Where two parts of a robot arm join, eight countersunk M4 screws sit in a shallow groove round the arm. We want a cover that keeps water and dirt off their heads and that a fitter can roll back by hand.

The groove is 98 mm in diameter, 10 mm wide and 1 mm deep. Both neighbours are 100 mm across. The heads are about 9 mm wide and lie 0.3 mm below the groove's floor, in countersinks 9.6 mm wide in the middle of the groove.

The cover goes on after the joint is screwed up. In a repair it may have to pass over a joint housing that measures about 510 mm round. The arm works outdoors at times, at 0 to 40 °C, in sun and rain. Nothing pulls on the cover in service. Quantity: 20 a year.

A plain elastic ring does this with no fastener. EPDM stands sun, rain and ozone, and stretches far enough. The ring's free inside is 92 mm, or 289 mm round, so passing a 510 mm housing stretches it by about 76%.

On its 98 mm seat it stays stretched by 6.5%, or 6 mm across. Extruded sleeve of this size can vary by about 2 mm either way, so a ring only 1.5 mm smaller than its seat could lie loose and let water in to the screws. This one stays stretched by 4% even if the sleeve is 2 mm over size, which presses it on the groove's floor round the screws. Its pull is about 6 N, still little enough to roll back with a thumb.

It is cut 10.3 mm wide. On its seat it narrows by 3%, to 10 mm, and so fills the groove and covers the 9.6 mm countersinks; a ring cut 10 mm wide would shrink to 9.7 mm and barely cover them. The wall is 2.25 mm. It therefore stands a little over 1 mm proud of the arm, which gives the fitter an edge to grip.

The section is a plain rectangle, so rings are simply cut to width from extruded sleeve. Twenty a year need no mould.

The part in build123d (millimetres), drawn unstretched:

```python
"""Band 100."""

import math
from collections import namedtuple
from functools import cache
from build123d import *

BAND_T = 2.25
BAND_GRIP, BAND_SPARE = 6, 0.3  # unstretched, it is this much smaller than its seat, and this much wider than the groove
Port = namedtuple("Port", "name d spigot band count screw length rim")  # a seam: radial countersunk screws under a rubber band
PORT_M = Port("100", 100, 86, 10, 8, 4, 16, 8)
X = Vector(1, 0, 0)
Y = Vector(0, 1, 0)
Z = Vector(0, 0, 1)
sin, cos, tan = (lambda a, f=f: f(math.radians(a)) for f in (math.sin, math.cos, math.tan))


def frame(origin, z=Z, x=None):
    """A place whose z (and x) point as given."""
    z = Vector(z)
    return Plane(origin=origin, z_dir=z, x_dir=x or (X if abs(z.normalized().X) < 0.9 else Y)).location


def outline(*corners, plane=Plane.XY):
    """A face from its corners (u, v), or (u, v, radius) where one is rounded."""
    with BuildSketch() as s:
        Polygon(*(c[:2] for c in corners), align=None)
        for u, v, radius in (c for c in corners if len(c) == 3):
            fillet(s.vertices().sort_by_distance((u, v, 0))[0], radius)
    face = s.sketch.face()
    return plane * (face if face.normal_at().Z > 0 else -face)


def half_section(*corners):
    """The section (r, z) of a round piece."""
    return outline(*corners, plane=Plane.XZ)


def sleeve(inner, outer, z0, z1):
    return half_section((inner / 2, z0), (outer / 2, z0), (outer / 2, z1), (inner / 2, z1))


@cache
def hole_body(h):
    r, small = h.d / 2, (h.drill - 0.2 * h.ream) / 2
    if h.counter:
        points = [(h.counter[0] / 2, -h.rise), (h.counter[0] / 2, h.counter[1]), (r, h.counter[1])]
    elif h.sink:
        points = [(h.sink / 2 + h.rise, -h.rise), (r, h.sink / 2 - r)]
    else:
        points = [(r, -h.rise)]
    if h.through:
        points += [(r, h.depth + h.rise), (0, h.depth + h.rise)]
    elif h.d:
        end = h.drilled + h.ream
        points += [(r, h.depth), *([(small, h.depth), (small, end)] if end > h.depth else []), (0, end + small / tan(70))]
    with BuildPart() as p:
        revolve(half_section((0, -h.rise), *points))
    return p.part


def drill(holes):
    """Cuts the holes from the piece that is being built."""
    add([frame(h.at, h.along) * hole_body(h._replace(at=0, along=0)) for h in holes], mode=Mode.SUBTRACT)


def round_piece(section, holes=()):
    with BuildPart() as p:
        revolve(section)
        if holes:
            drill(holes)
    return p.part


@cache
def make_ring(inner, outer, z0, z1):
    """Washers, bearing rings, tubes, rods and pins."""
    return round_piece(sleeve(inner, outer, z0, z1))


port = PORT_M
inside = port.d - 2 - BAND_GRIP

result = make_ring(inside, inside + 2 * BAND_T, -port.band - BAND_SPARE / 2, BAND_SPARE / 2)
```
